Origin at the cable hole on a drone's body wall, in mm: x outward, y toward the fold, z up on the arms that fold anticlockwise and down on the others, whose lock parts are turned over too.

- Holds one folding rotor arm. Two arms per aircraft fold clockwise, two anticlockwise.
- Wall: M4 screws at y ±11, z ±9.5; 3 mm dowels at y ±17; 14 mm cable hole.
- A plastic cable liner with a round mouth, 19 mm across and 9 mm long, is pressed into the bracket's outer end, round the leads.
- The open arm butts at x 25. It folds 118° about an upright pin at (25, 21). Its knuckle has a 7 mm radius and is 20 mm high over the bushes. Above and below, the pin assembly is 9 mm across.
- On the side face, y -21, as (x, z): a lock lever on a 5 mm shoulder screw, M4, at (17, 0); its 3 mm stop pin at (7.5, 7.7); its 3 mm detent ball at (22.5, 4) shut and (13, 5.5) open; a latch spring on M2.5 screws at (6, -13.1) and (11, -13.1).
- The lock pulls the arm in with 200 N.
- Rotor thrust: 55 N upward at x 352.
- Rain, grit; 1,200 a year.

Thrust bends the wall joint with 55 N x 352 mm = 19 N m. In a bracket 32 mm high, tipping about its top edge, the two lower screws take about 360 N each, which M4 carries easily.

I mill it from 6061-T6 and hard anodise it, because the arm rubs and butts on it at every set-up. The wall's hole pattern is symmetrical, so one bracket, turned over, serves both fold directions.

The pin stands in two lugs, each 6 mm thick. Their gap is 20.08 mm, so the knuckle slides in freely past small chamfers. The floor of the fork is cut at an angle and stops the folded arm.

The butting face falls back by up to 0.4 mm toward the lock. The open arm therefore bears near the hinge, and the lock's pull also draws out the pin's play.

The M4 heads sink into the face, over 8 mm of metal, and the open arm covers them. The cable hole widens to 19 mm from x 4, so the leads can bend as the arm folds.

The part in build123d (millimetres):

```python
"""Hinge bracket."""

import math
from collections import namedtuple
from build123d import *

CLEAR_M4 = 4.5
FOLD = 118
BRACKET_L, BRACKET_H, LOCK_SIDE, FOLD_SIDE = 25, 32, -20, 23
PIN_AT = (BRACKET_L, 21)
KNUCKLE_R = 7
KNUCKLE_H = 18
BUSH_FLANGE = 1
FORK, LEAD_IN, LEAD_IN_ARC = KNUCKLE_H / 2 + BUSH_FLANGE + 0.04, 0.4, (-60, 135)  # half the fork's width; the arm slides in freely, past chamfers round the lugs
LUG_BORE = 9
HEEL, BUTT_RELIEF = 5, 0.4  # the open arm bears from this y to the knuckle, so that the lock's pull also draws the pin's play out
BRACKET_HOLES, BRACKET_SEAT, CABLE_WAY = [(y, z) for y in (-11, 11) for z in (-9.5, 9.5)], 8, 14
BRACKET_DOWELS = (-17, 17)
SLEEVE_BORE = 19
LOCK_X = 17
LOCK_SEAT = -21
LOCK_HUB_W, LOCK_HEAD_W, LOCK_HEAD_X, LOCK_TURN = 6.5, 10, 18.5, 90
STOP_D = 3
PRESS = 0.02
LOCK_SINK = 3
Pivot = namedtuple("Pivot", "d thread head seat")  # a shoulder screw, and the seat of its wave washer
ARM_PIVOT = Pivot(5, 4, 8, 10.4)
LOCK_TRACK = (11, 4, 1, (70, 110))  # a curved recess beside the lock: radius, width, depth and angles
DIMPLE_D = 2.6
LOCK_DETENT = (5.5, 4)
LEAF_Z = -13.1
LEAF_SCREWS = (6, 11)
Bore = namedtuple("Bore", "at along d depth tap tap_depth sink ream", defaults=(0, 0, 0, 0))


def sin(angle):
    return math.sin(math.radians(angle))


def cos(angle):
    return math.cos(math.radians(angle))


def tan(angle):
    return math.tan(math.radians(angle))


def outline(points, radius=0, plane=Plane.XY):
    """A polygon with round corners; a third number gives a corner its own radius."""
    marks = []
    for k, point in enumerate(points):
        p, r = Vector(*point[:2]), point[2] if len(point) > 2 else radius
        a, b = ((Vector(*points[j % len(points)][:2]) - p).normalized() for j in (k - 1, k + 1))
        half = a.get_angle(b) / 2
        marks.append((p + a * (r / tan(half)), p + (a + b).normalized() * (r / sin(half) - r), p + b * (r / tan(half))) if r else (p, None, p))
    edges = []
    for (start, middle, end), following in zip(marks, marks[1:] + marks[:1]):
        if middle is not None:
            edges.append(Edge.make_three_point_arc(start, middle, end))
        if (following[0] - end).length > 1e-6:
            edges.append(Edge.make_line(end, following[0]))
    return plane.from_local_coords(Face(Wire(edges)))


def prism(points, z0, z1, radius=0, plane=Plane.XY):
    return Solid.extrude(outline(points, radius, plane.offset(z0)), plane.z_dir * (z1 - z0))


def rod(a, b, d):
    run = Vector(b) - Vector(a)
    return Solid.make_cylinder(d / 2, run.length, Plane(Vector(a), z_dir=run))


def turned(profile, at=(0, 0, 0), along=(0, 0, 1)):
    """A profile of (radius, height) points revolved about an axis."""
    return Plane(Vector(at), z_dir=Vector(along)).from_local_coords(Solid.revolve(outline(profile, plane=Plane.XZ), 360, Axis.Z))


def bored(holes):
    """What drills, reamers, taps and countersinks take out."""
    solids = []
    for h in holes:
        r, core = (h.tap or h.ream or h.d) / 2, (h.ream or h.d) / 2
        mouth = [(h.sink / 2, -0.5), (h.sink / 2, 0), (r, h.sink / 2 - r)] if h.sink else [(r, -0.5)]
        thread = [(r, h.tap_depth), (core, h.tap_depth)] if h.tap else []
        solids.append(turned([(0, -0.5), *mouth, *thread, (core, h.depth), (0, h.depth + core / tan(59))], h.at, h.along))
    return solids


def dimple(at, along):
    """The cone in which a detent's ball rests."""
    return turned([(0, -0.5), (DIMPLE_D / 2 + 0.5, -0.5), (0, DIMPLE_D / 2)], at, along)


def spot(place, x=0, y=0, z=0):
    return tuple((place * Pos(x, y, z)).position)


AFT = (0, 1, 0)
LEFT = (1, 0, 0)
FRONT = Plane.XZ
PIN, LUG_R = Vector(*PIN_AT), KNUCKLE_R - 0.1
STOP_WAY, STOP_SIDE = Vector(cos(FOLD), sin(FOLD)), Vector(-sin(FOLD), cos(FOLD))
FORK_FLOOR = PIN + STOP_SIDE * KNUCKLE_R  # the knuckle's flat meets this face when the arm is folded
LOCK_FLARE = math.degrees(math.atan((LOCK_HEAD_W - LOCK_HUB_W) / LOCK_HEAD_X))
LOCK_STOP = (LOCK_X - LOCK_HUB_W - 8 * tan(LOCK_FLARE) - STOP_D / 2 * cos(LOCK_FLARE), LOCK_SEAT, 8 - STOP_D / 2 * sin(LOCK_FLARE))
BRACKET_PLAN = [(0, LOCK_SIDE), (3, LOCK_SEAT), (BRACKET_L - BUTT_RELIEF, LOCK_SEAT, 0.8), (BRACKET_L, HEEL), (BRACKET_L, FOLD_SIDE), (0, FOLD_SIDE, 0.8)]
BRACKET_SINK, BRACKET_WAY = 7.5, (SLEEVE_BORE, 4)  # the screws' counterbores; diameter and start of the cable's wide way
LOCK_THREAD, STOP_SEAT = Bore((LOCK_X, LOCK_SEAT, 0), AFT, 3.3, 10.2, ARM_PIVOT.thread, 9.1), Bore(LOCK_STOP, AFT, 2.8, 5, ream=STOP_D - PRESS)
LOCK_DIMPLES = [spot(Pos(LOCK_X, LOCK_SEAT, 0) * Rot(90, 0, turn), *LOCK_DETENT) for turn in (0, LOCK_TURN)]
BRACKET_JIG_HOLES = [*(Bore((x, LOCK_SEAT, LEAF_Z), AFT, 2.05, 5.3, 2.5, 4.4) for x in LEAF_SCREWS), *(Bore((0, y, 0), LEFT, 2.8, 5.5, ream=STOP_D - PRESS) for y in BRACKET_DOWELS)]


def bracket_outline():
    with BuildSketch() as plan:
        add(outline(BRACKET_PLAN))
        with Locations(PIN_AT):
            Circle(LUG_R)
    return plan.sketch


def lock_track():
    """On the lock's seat."""
    radius, width, _, (start, end) = LOCK_TRACK
    with BuildSketch() as track:
        with BuildLine() as line:
            CenterArc((LOCK_X, 0), radius, start, end - start)
        SlotArc(line.wire(), width)
    return FRONT.offset(-LOCK_SEAT).from_local_coords(track.sketch)


with BuildPart() as bracket:
    extrude(bracket_outline(), BRACKET_H / 2, both=True)
    # The fork; its floor is the fold stop
    fork = [FORK_FLOOR + STOP_WAY * a - STOP_SIDE * b for a, b in ((-30, 0), (-30, 30), (30, 30), (30, 0))]
    add(prism([(p.X, p.Y) for p in fork], -FORK, FORK), mode=Mode.SUBTRACT)
    for side in (1, -1):
        lead = outline([(LUG_R - LEAD_IN, side * FORK), (LUG_R + LEAD_IN, side * FORK), (LUG_R + LEAD_IN, side * (FORK + 2 * LEAD_IN))], plane=Plane.XZ)
        add(Pos(*PIN_AT) * Rot(0, 0, LEAD_IN_ARC[0]) * Solid.revolve(lead, LEAD_IN_ARC[1] - LEAD_IN_ARC[0], Axis.Z), mode=Mode.SUBTRACT)
    add(bored([Bore((*PIN_AT, side * BRACKET_H / 2), (0, 0, -side), LUG_BORE, BRACKET_H / 2, sink=LUG_BORE + 2 * LEAD_IN) for side in (1, -1)]), mode=Mode.SUBTRACT)
    # Cable way and sunk screws, hidden by the open arm
    add([rod((-1, 0, 0), (BRACKET_L, 0, 0), CABLE_WAY), rod((BRACKET_WAY[1], 0, 0), (BRACKET_L, 0, 0), BRACKET_WAY[0])], mode=Mode.SUBTRACT)
    for y, z in BRACKET_HOLES:
        add([rod((-1, y, z), (BRACKET_L, y, z), CLEAR_M4), rod((BRACKET_SEAT, y, z), (BRACKET_L + 9, y, z), BRACKET_SINK)], mode=Mode.SUBTRACT)
    # The lock's pivot and its stop pin
    add([*bored([LOCK_THREAD]), *(rod(at, Vector(at) + (0, depth, 0), d) for at, depth, d in ((LOCK_THREAD.at, LOCK_SINK, ARM_PIVOT.d), (LOCK_STOP, STOP_SEAT.depth, STOP_SEAT.ream)))], mode=Mode.SUBTRACT)
    extrude(lock_track(), LOCK_TRACK[2], dir=AFT, mode=Mode.SUBTRACT)
    # The detent's dimples, the leaf's threads and the dowels' seats
    add([*(dimple(at, AFT) for at in LOCK_DIMPLES), *bored(BRACKET_JIG_HOLES)], mode=Mode.SUBTRACT)

result = bracket.part
```
